Where two cables leave a zinc connector hood, something must close the gap round them and keep the metal edge off their sleeve when they are bent by hand. The cables lie side by side at 8.1 mm centres in one heat-shrink sleeve, 17.6 x 9.5 mm overall with round ends, and pass through a 19.2 x 11.1 mm slot in the hood's 1.4 mm rear wall, which is split along the slot's long axis. Taking the wall's inner face as datum, the room ahead of it is about 20.8 mm wide at the split and 12.7 mm high, narrowing toward top and bottom; the piece must not slip out with the cables, and 2,000 are needed a year in a dry place at 15 to 40 °C.

A rigid bush would only move the hard edge inward, so the insert is a soft elastomer. TPE is injection moulded like any thermoplastic and needs no curing.

The body follows the slot at 19.2 x 11.1 mm and is 4 mm long, so it passes the 1.4 mm wall and stands out behind it, where the cables bend. The bore is 17.0 x 8.9 mm, 0.6 mm smaller than the sleeve each way. It is stretched on, and the two halves of the hood then squeeze it, so it grips the sleeve and fills the slot.

A flange 1 mm thick sits inside the wall. It is 12.3 mm high, 0.6 mm beyond the slot at top and bottom, and that edge keeps the insert from following the cables out. At the ends it overhangs by only 0.2 mm, because the room narrows there. With a single flange, the mould parts under it and needs no slides.

The model, in build123d:

```python
"""Neck insert. +Z points into the hood. z = 0 is the flange's underside, 0.3 mm ahead of the wall's inner face at the split, since that face leans inward toward top and bottom."""

from build123d import *

CABLE_D = 8.1
SLEEVE_T = 0.7
INSERT_T, INSERT_L, INSERT_GRIP, INSERT_FLANGE = 0.8, 4.0, 0.6, (19.6, 12.3, 1.0)


def round_or_pair(span, d):
    """The outline round one cable, or round two that lie span apart."""
    with BuildSketch() as sketch:
        SlotCenterToCenter(span, d) if span else Circle(d / 2)
    return sketch.sketch


bore = CABLE_D + 2 * SLEEVE_T
with BuildPart() as insert:
    with BuildSketch():
        add(round_or_pair(CABLE_D, bore + 2 * INSERT_T))
    extrude(amount=-INSERT_L)
    with BuildSketch():  # flange, inside the hood's rear wall
        SlotOverall(*INSERT_FLANGE[:2])
    extrude(amount=INSERT_FLANGE[2])
    with BuildSketch():
        add(round_or_pair(CABLE_D, bore - INSERT_GRIP))
    extrude(amount=INSERT_L, both=True, mode=Mode.SUBTRACT)

result = insert.part
```
